Design the lid of a duct robot's hull, which also carries the lifting boom. x runs forward from the hull's rear face, y from its middle.

- Hull: 240 × 180, open on top, with a foam-sealed rim 16 wide at the sides and 10 at the ends. M4 screws at x 20 and 220, y ±80.
- Boom supports on top and folded brackets below share M5 screws at x 39 and 59, y ±30.2. The brackets also need an M4 fastening at x 140, y ±30.2.
- Lamps: M4 from below at x 47 and 167, y ±64.
- Camera bracket: M3 at x 36, y ±8.
- Lift ram: a bellows for a 42 × 23 slot, centred at x 104.
- Cable grommets: 8 mm holes at (51, 7), (16, 0) and (107, ±64); 12 mm at (53, -6.5).
- The ram pushes with 435 N between brackets and boom, along a line up to 68 mm from the boom's pivot.
- Wiped with disinfectant. Every gram is carried by hand.

The ram pushes the brackets down and the boom's supports up, so the two forces nearly cancel. What is left for the lid is a couple, at most 435 N × 68 mm = 30 N m, which the brackets spread between x 39 and 140. I use 1.5 mm 304 sheet, which stands disinfectant and weighs about 0.5 kg; 3 mm would double that. How far it gives at full push is to be tested.

It stays flat, with no folded edge, because the hull already has the rim. That makes it a single laser job with every opening cut in one setting, so the boom's supports, ram slot and lamps keep their places to each other.

The outline is 239.4 × 179 with 4 mm corners, 0.3 mm inside the hull at each end and 0.5 mm at each side. Screw holes are 3.4, 4.5 and 5.5 mm for M3, M4 and M5. The two brackets' front fastenings get 4 mm holes for pressed-in studs, so they can be tightened from below alone.

The part in CadQuery (millimetres):

```python
"""Deck: x = 0 lies 30 mm ahead of the hull's rear face, y points left, and the top face is z = 0."""

import cadquery as cq

CLEAR = {2.5: 2.9, 3: 3.4, 4: 4.5, 5: 5.5, 6: 6.6}
MID_X = 90  # the middle of the hull's length
HULL_L = 240
HULL_W = 180
SHEET_T = 1.5
DECK_R = 4
DECK_PLAY = 0.3
DECK_SCREWS = [(MID_X + i * 100, j * 80) for i in (-1, 1) for j in (-1, 1)]
TUBE_L = 152
TUBE_X = 1
TUBE_Y = 64
LAMP_SCREW = 16
BRACKET_SCREWS = [(6, -8), (6, 8)]
GROMMET_HOLE = 8
WIDE_HOLE = 12
BRUSH_GROMMET, GROMMETS = (23, -6.5), [(21, 7), (-14, 0), (TUBE_X + TUBE_L / 2, -TUBE_Y), (TUBE_X + TUBE_L / 2, TUBE_Y)]
LAMP_SCREWS = [(TUBE_X + x, j * TUBE_Y) for j in (-1, 1) for x in (LAMP_SCREW, TUBE_L - LAMP_SCREW)]
PIVOT_X = 19
PEDESTAL_T = 18
PEDESTAL_Y = 21.2
PEDESTAL_PITCH = 20
STUD_X = 110
HANGER_HOLES_Y = PEDESTAL_Y + PEDESTAL_T / 2
PEDESTAL_SCREWS = [(PIVOT_X + i * PEDESTAL_PITCH / 2, j * HANGER_HOLES_Y) for j in (-1, 1) for i in (-1, 1)]
BOOT_X = 74
BOOT_SLOT = (42, 23)


deck = (
    cq.Workplane("XY")
    .box(HULL_L - 2 * DECK_PLAY, HULL_W - 1, SHEET_T, centered=(True, True, False))
    .translate((MID_X, 0, -SHEET_T))
    .edges("|Z")
    .fillet(DECK_R)
    .pushPoints([(BOOT_X, 0)])
    .slot2D(*BOOT_SLOT)
    .cutThruAll()
)
for places, d in ((DECK_SCREWS + LAMP_SCREWS, CLEAR[4]), (PEDESTAL_SCREWS, CLEAR[5]), (BRACKET_SCREWS, CLEAR[3]), (GROMMETS, GROMMET_HOLE),
                  ([BRUSH_GROMMET], WIDE_HOLE), ([(STUD_X, -HANGER_HOLES_Y), (STUD_X, HANGER_HOLES_Y)], 4)):
    deck = deck.pushPoints(places).hole(d)

result = deck
```
